On the end wall of a switch box, a flat steel link slides up and down to block the handle when the box isn't clamped to its duct. Design the fixed pin that guides the link's lower end.

From the wall's outer face outwards, the stack is a bought spacer, 4 mm thick with a 6.4 mm bore, then the link, 3 mm thick with a slot 6.2 mm wide. The link must slide freely but not come off. The wall is 1.5 mm painted steel, and its hole is yours to size; both sides can be reached during assembly. When someone forces the blocked handle, the link pushes sideways on the pin with about 100 N, 5.7 mm from the wall. Indoor use, lightly worked, 3,000 a year.

The link has to stay loose while the pin is tight in the wall, so I give the pin a shoulder. It is 6 mm in diameter and 7.4 mm long: spacer and link take 7 mm, leaving 0.4 mm of play however hard the tail is set. A 9 mm head, 2 mm thick, covers the 6.2 mm slot.

The tail is 4 mm, passes through the wall and is set to a 6 mm head inside. Its hole is cut at 4.3 mm, which the paint brings down to 4.1 mm. The step from 6 to 4 mm gives the shoulder a seat on the sheet. Even if that seat gave no help, the tail would see 100 × 5.7 / 6.3 = 91 MPa.

A headed pin with a step is a natural cold-heading shape, with no metal cut away. C10C is soft enough to set without cracking, and zinc plating protects it.

The model, in CadQuery:

```python
"""Long rivet."""

import cadquery as cq

SHEET = 1.5
PLATE = 3  # the link's thickness
PLAY = 0.2
PIN_D, PIN_HEAD, PIN_HEAD_H, PIN_TAIL = 6, 9, 2, 4
SPACER = 4
SHOULDER = PLATE + 2 * PLAY

# A pin on its shoulder at z = 0. Its tail is set to a head on sheet.
result = (
    cq.Workplane("XY")
    .circle(PIN_D / 2)
    .extrude(SPACER + SHOULDER)
    .faces(">Z")
    .workplane()
    .circle(PIN_HEAD / 2)
    .extrude(PIN_HEAD_H)
    .faces("<Z")
    .workplane()
    .circle(PIN_TAIL / 2)
    .extrude(SHEET)
    .faces("<Z")
    .workplane()
    .circle(1.5 * PIN_TAIL / 2)
    .extrude(1.5)
)
```
